A cabinet latch is opened by this lever, which springs out 45° about a 4 mm cross pin and then swings a shaft through 90°; 50,000 are needed a year, for outdoor use. Measured from the door's face and down from the shaft axis, the pin is 14 mm up, in a shaft tongue 15 mm wide and 8 mm deep, the shaft's 21.6 mm flange at 7 mm stops the lift, a spring leg presses 3.75 mm above the pin, and the stored lever lies in a 24.8 mm wide slot with its back at 12.3 mm and its top under 25 mm. At 63.5 mm down it carries a lock plug (head 16.6 mm, journal 9.9 mm, a 2 mm high, 40° lug that must stop after 90°), at 84.2 mm down it passes over a padlock lug 7.5 x 13.5 mm and 35 mm high, 50 N at its end must give 3.5 N m on the shaft, and a hand may pull 150 N at 100 mm.

At 45° of lift the lever arm shrinks by cos 45°, so 3.5 N m from 50 N needs about 100 mm of reach. I give it 117.5 mm, for about 4 N m. It is a zinc die casting, hollow from behind with 2 mm walls, and chrome plated. The mould parts along the chamfered back edge.

Two ears straddle the tongue with 0.25 mm a side and turn on a drilled 4.1 mm hole. A sloping face under the nose lands on the flange at 45°. The 150 N hand puts more than 1.5 kN there, so the nose is left thick.

The lock bore is reamed to 10 mm, and a 130° recess gives the 40° lug its 90°. The padlock window is 8.6 x 17.4 mm. Its extra length is needed because the handle comes down on an arc: level with the lug's tip, the window sits about 2.7 mm nearer the pin. A 45° lead-in guides it on.

The model, in FreeCAD:

```python
"""Handle."""

import FreeCAD as App
import Part
from FreeCAD import Vector
import math

WALL, DRAFT = 2, 1.5
LENGTH = 152
TOP = 34.5
BOTTOM = TOP - LENGTH
HANDLE_W, HANDLE_Z, HANDLE_EDGE, HANDLE_TOP, TIP_TOP = 24, 12.3, 16.3, 22, 18.2
BACK_CHAMFER = 1  # kind to the hand at the edge, and a lead-in for the hasp at its window
HANDLE_PARTING = HANDLE_Z + BACK_CHAMFER
PIN_Z = 14
EAR_R = 4.4
PIN_HOLE_D = 4.1
LIFT, TURN, NOSE_Y = 45, 90, 8.6
LOCK_Y, HASP_Y = -63.5, -84.2
LOCK_D = 17.2
LOCK_BORE_D, LOCK_BOSS_D, LOCK_BOSS_Z = 10, 14, 2.3  # greased
HASP_WINDOW_W, HASP_WINDOW_L = 8.6, 17.4
INDEX_Y, INDEX_Z = -52, 19.6
WIRE_D = 1
COIL_R = 3.25
LEG_L = 7.5
LEG_OUT = COIL_R + WIRE_D / 2  # from the pin to the seat of each leg
TONGUE_W = 15
TONGUE_R = 4
SPRING_SLOT_W = 7.4
FLANGE_Z = 7
STOCK = 0.25  # cast on, a side, where a face is cut
PLUG_SEAT = HANDLE_Z
PLUG_NECK_D, LUG_H, LUG_ANGLE = 12, 2, 40


def rounded(centres, radius, z):
    """Outline at z that runs counterclockwise round equal arcs at the centres, from the +x side of the first."""
    turn = 2 * math.pi / len(centres)
    arcs = []
    for i, (x, y) in enumerate(centres):
        points = [
            Vector(x + radius * math.cos(a), y + radius * math.sin(a), z)
            for a in (i * turn, (i + 0.5) * turn, (i + 1) * turn)
        ]
        arcs.append(Part.Arc(*points))
    edges = []
    for arc, following in zip(arcs, arcs[1:] + arcs[:1]):
        edges.append(arc.toShape())
        edges.append(Part.LineSegment(arc.EndPoint, following.StartPoint).toShape())
    return Part.Wire(edges)


def slot(length, width, y, z):
    """Outline of a slot along y, with its middle at y."""
    reach = (length - width) / 2
    return rounded([(0, y + reach), (0, y - reach)], width / 2, z)


def block(width, y0, y1, radius, z0, z1, draft=DRAFT):
    """A round-cornered block of that size at z0, which narrows toward z1."""
    x, front, back = width / 2 - radius, y0 + radius, y1 - radius
    centres = [(x, back), (-x, back), (-x, front), (x, front)]
    end_radius = radius - abs(z1 - z0) * math.tan(math.radians(draft))
    return Part.makeLoft([rounded(centres, radius, z0), rounded(centres, end_radius, z1)], True, True)


def post(d, z0, z1, y=0, draft=DRAFT):
    """A round post of diameter d at z0, which narrows toward z1."""
    height = abs(z1 - z0)
    foot = Vector(0, y, min(z0, z1))
    if not draft:
        return Part.makeCylinder(d / 2, height, foot)
    end_radius = d / 2 - height * math.tan(math.radians(draft))
    if z1 > z0:
        return Part.makeCone(d / 2, end_radius, height, foot)
    return Part.makeCone(end_radius, d / 2, height, foot)


def sector(inner, outer, start, angle, z, inset=0):
    """Outline of a ring sector round the lock's axis, with each side moved in by the inset."""
    inner, outer = inner + inset, outer - inset
    a, b = math.degrees(math.asin(inset / inner)), math.degrees(math.asin(inset / outer))

    def at(radius, turn):
        return Vector(
            radius * math.cos(math.radians(turn)), LOCK_Y + radius * math.sin(math.radians(turn)), z
        )

    p1, p2, p3 = at(outer, start + b), at(outer, start + angle / 2), at(outer, start + angle - b)
    p4, p5, p6 = at(inner, start + angle - a), at(inner, start + angle / 2), at(inner, start + a)
    return Part.Wire(
        [
            Part.Arc(p1, p2, p3).toShape(),
            Part.LineSegment(p3, p4).toShape(),
            Part.Arc(p4, p5, p6).toShape(),
            Part.LineSegment(p6, p1).toShape(),
        ]
    )


def eye(radius, root_z, reach):
    """A lug round the pivot pin, widening to its root, that reaches as far to each side."""
    root = radius + abs(root_z - PIN_Z) * math.tan(math.radians(DRAFT))
    start, end = Vector(-reach, -radius, PIN_Z), Vector(-reach, radius, PIN_Z)
    crest = Vector(-reach, 0, PIN_Z + math.copysign(radius, PIN_Z - root_z))
    arc = Part.Arc(start, crest, end).toShape()
    sides = Part.makePolygon([end, Vector(-reach, root, root_z), Vector(-reach, -root, root_z), start])
    return Part.Face(Part.Wire([arc] + sides.Edges)).extrude(Vector(2 * reach, 0, 0))


def handle_body(inset):
    """The handle's outside, or with an inset its hollow: a domed nose, and a crown that flattens toward the round tip."""
    half = HANDLE_W / 2
    reach = half + 0.5 - inset
    height = HANDLE_TOP - HANDLE_Z + 1
    side_draft = 2.5

    def crown_radius(top):
        return (half**2 + (top - HANDLE_EDGE) ** 2) / (2 * (top - HANDLE_EDGE))

    def section(y, top):
        radius = crown_radius(top)
        drop = top - radius + math.sqrt((radius - inset) ** 2 - reach**2)
        start, end = Vector(-reach, y, drop), Vector(reach, y, drop)
        arc = Part.Arc(start, Vector(0, y, top - inset), end).toShape()
        sides = Part.makePolygon([end, Vector(reach, y, 0), Vector(-reach, y, 0), start])
        return Part.Wire([arc] + sides.Edges)

    def outline(z, inset, end):
        return slot(end - BOTTOM - 2 * inset, HANDLE_W - 2 * inset, (BOTTOM + end) / 2, z)

    def on_rim(edge):
        box = edge.BoundBox
        return box.ZMin > HANDLE_Z + 1 and box.ZMax < TIP_TOP + 0.5 - inset

    # the grip, from the pivot to the tip
    crown = Part.makeLoft([section(0, HANDLE_TOP), section(BOTTOM - 1, TIP_TOP)], True)
    top_inset = inset + height * math.tan(math.radians(side_draft))
    grip = Part.makeLoft(
        [outline(HANDLE_Z, inset, HANDLE_W), outline(HANDLE_Z + height, top_inset, HANDLE_W)], True, True
    ).common(crown)
    grip = grip.makeFillet(0.5, [edge for edge in grip.Edges if on_rim(edge)])

    # the nose, round the pivot
    radius = crown_radius(HANDLE_TOP)
    # the half ball on the +y side, with its seam underneath
    dome = Part.makeSphere(radius - inset, Vector(0, 0, HANDLE_TOP - radius), Vector(0, -1, 0), -90, 0, 360)
    nose = (
        post(HANDLE_W - 2 * inset, HANDLE_Z, HANDLE_Z + height, draft=side_draft)
        .rotated(Vector(0, 0, 0), Vector(0, 0, 1), -90)
        .common(dome)
    )
    nose = nose.makeFillet(0.5, [edge for edge in nose.Edges if on_rim(edge)])

    body = grip.fuse([nose], 1e-4)
    if not inset:
        below_parting = Part.makeBox(
            2 * LENGTH, 2 * LENGTH, HANDLE_Z, Vector(-LENGTH, -LENGTH, HANDLE_PARTING - HANDLE_Z)
        )
        parting_inset = BACK_CHAMFER * math.tan(math.radians(side_draft))
        back = Part.makeLoft(
            [
                outline(HANDLE_PARTING, parting_inset, half),
                outline(HANDLE_Z, parting_inset + BACK_CHAMFER, half),
            ],
            True,
            True,
        )
        body = body.cut(below_parting).fuse(back)
    return body


def nose_relief():
    """What is cut from under the nose: at full lift it lands on the shaft's flange, and clears the tongue's root."""
    return (
        block(HANDLE_W + 2, -15, 15, 1, FLANGE_Z, FLANGE_Z - 10, 0)
        .fuse(block(TONGUE_W + 1, 0, TONGUE_R + 0.5, 0.3, FLANGE_Z, PIN_Z - EAR_R - 0.5))
        .rotated(Vector(0, 0, PIN_Z), Vector(1, 0, 0), LIFT)
    )


def handle_casting():
    gap = TONGUE_W / 2 + 0.25
    recess_z = PLUG_SEAT - LUG_H - 0.3
    window = (HASP_Y - HASP_WINDOW_L / 2, HASP_Y + HASP_WINDOW_L / 2)

    # turned so that its seam stays clear of the ears
    ear_round = post(HANDLE_W - 0.6, HANDLE_TOP, PIN_Z - EAR_R - 1, draft=0).rotated(
        Vector(0, 0, 0), Vector(0, 0, 1), 90
    )
    ears = (  # and the cheeks that run from them to the lock
        eye(EAR_R, HANDLE_TOP, HANDLE_W / 2)
        .common(ear_round)
        .fuse(block(HANDLE_W - WALL - 0.6, LOCK_Y, 0, 1, HANDLE_Z, HANDLE_TOP, 0))
        .cut(block(2 * gap, LOCK_Y - 1, 10, 1, PIN_Z - EAR_R, HANDLE_TOP + 1))
    )

    hollow = (
        handle_body(WALL)
        .fuse(eye(TONGUE_R + 0.3, HANDLE_Z, gap + 0.3))  # room for the shaft's tongue
        .cut(ears)
        .cut(block(SPRING_SLOT_W + 1, -LEG_L, WALL - LEG_L, 0.5, PIN_Z + LEG_OUT, HANDLE_TOP, -3))  # the spring's seat
        .cut(block(HANDLE_W, NOSE_Y, HANDLE_W, 1, HANDLE_Z, HANDLE_TOP, -DRAFT))  # the nose is thicker, as it stops the lift
        .cut(post(LOCK_D + 2 * WALL - 0.3, HANDLE_Z, HANDLE_TOP, LOCK_Y, -DRAFT))
        .cut(block(HASP_WINDOW_W + 2 * WALL, window[0] - WALL, LOCK_Y, 2, HANDLE_Z, HANDLE_TOP, -DRAFT))
    )

    above_parting = Part.makeBox(2 * LENGTH, 2 * LENGTH, HANDLE_TOP, Vector(-LENGTH, -LENGTH, HANDLE_PARTING))

    # for the plug's lug
    way_depth = PLUG_SEAT - recess_z
    way_size = (LOCK_BORE_D / 2, LOCK_D / 2, 90 - TURN - LUG_ANGLE / 2, TURN + LUG_ANGLE)
    way = Part.makeLoft(
        [
            sector(*way_size, PLUG_SEAT),
            sector(*way_size, recess_z, way_depth * math.tan(math.radians(2))),
        ],
        True,
    )

    # sunk index: the key slot points at it when locked
    index = (
        Part.Face(slot(5.6, 4.2, INDEX_Y + 2, INDEX_Z))
        .extrude(Vector(0, 0, 2))
        .cut(Part.Face(slot(3.6, 2.2, INDEX_Y + 2, INDEX_Z)).extrude(Vector(0, 0, 2)))
        .fuse(block(5.6, INDEX_Y - 1.9, INDEX_Y + 1.9, 0.3, INDEX_Z, INDEX_Z + 2, 0))
    )

    return (
        handle_body(0)
        .cut(hollow)
        .fuse(ears.cut(above_parting))
        .cut(nose_relief())
        .fuse(post(LOCK_D + 2 * WALL - 0.3, HANDLE_Z, recess_z - WALL, LOCK_Y))
        .fuse(post(LOCK_BOSS_D, recess_z - WALL, LOCK_BOSS_Z, LOCK_Y))
        .cut(post(LOCK_D, PLUG_SEAT, HANDLE_TOP, LOCK_Y, -DRAFT))
        .cut(post(PLUG_NECK_D + 0.5, PLUG_SEAT, recess_z, LOCK_Y, 2))
        .cut(way)
        .cut(post(LOCK_BORE_D - 2 * STOCK, recess_z, LOCK_BOSS_Z, LOCK_Y))
        .cut(post(LOCK_BORE_D + 0.8, recess_z, recess_z - 1.4, LOCK_Y, 30))  # lead-in for the O-ring
        .cut(block(HASP_WINDOW_W, *window, 0.4, HANDLE_PARTING, HANDLE_TOP, -DRAFT))
        .cut(
            block(
                HASP_WINDOW_W + 2 * BACK_CHAMFER,
                window[0] - BACK_CHAMFER,
                window[1] + BACK_CHAMFER,
                0.4 + BACK_CHAMFER,
                HANDLE_Z,
                HANDLE_PARTING,
                45,
            )
        )
        .cut(index)
    )


pin_hole = Part.makeCylinder(PIN_HOLE_D / 2, 2 * HANDLE_W, Vector(-HANDLE_W, 0, PIN_Z), Vector(1, 0, 0))

result = handle_casting().cut(post(LOCK_BORE_D, PLUG_SEAT, LOCK_BOSS_Z, LOCK_Y, 0)).cut(pin_hole).removeSplitter()
Part.show(result)
```
